Tube stock up to 85 mm across is pushed by hand through the tower and into the chuck's spindle, which turns only while the chuck is shut, with or without stock in it. Between the tower's outer cover and the spindle it passes under a servo motor and its leads, and must not stray into them. Design the guide for that gap.

Datum is the spindle's axis and rear end face. The spindle has a 92 mm bore and a 115 mm outside diameter, and turns at up to 120 rpm. The outer face of the 2 mm cover is 242 mm behind it. The motor's gearbox comes no nearer to the axis than 134 mm. A plastic bush with a 92 mm bore sits outside the cover on four M4 screws, on a 130 mm circle, with nuts 8 mm across behind. Its spigot and the cover's hole will be made to suit your part. Stock weighs up to 40 kg but rests on outside supports, so expect knocks, not steady load. 120 a year.

The guide only has to be round, smooth and hard to dent, so it is a length of plain steel tube, sawn square and welded into the cover. S235 welds readily to the sheet.

The bore is 100 mm. An 85 mm tube has 7.5 mm to spare all round, and the bush, with its smaller 92 mm bore, takes the rubbing first. The 5 mm wall stands up to knocks from the end of a 40 kg tube and makes the outside 110 mm. That leaves 6 mm to the nuts on the 130 mm circle and 79 mm to the gearbox.

The length is 238 mm, from the cover's outer face to 4 mm short of the spindle. The still tube never touches the turning one, and the gap is too short for the end of a tube to drop into. The spindle's smaller bore leaves a 4 mm step, over which the operator must lift a drooping end.

CAD program (OpenSCAD, mm):

```openscad
// Entry tube.
//
// z runs along the spindle's axis from the cover's outer face, z = 0, toward the spindle, whose rear end face lies at z = 242.
// LEFT and ENTRY_X are places along the machine, where that end face is at -230; only their difference, the length, is used.

$fn = 96;

SKIN = 2;
LEFT = -470;
ENTRY_D = 110;
ENTRY_WALL = 5;
ENTRY_X = [LEFT - SKIN, -234];
eps = 0.01;

module tube_section(d, wall, length) {
    difference() {
        cylinder(d = d, h = length);
        translate([0, 0, -eps])
            cylinder(d = d - 2 * wall, h = length + 2 * eps);
    }
}

tube_section(ENTRY_D, ENTRY_WALL, ENTRY_X[1] - ENTRY_X[0]);
```
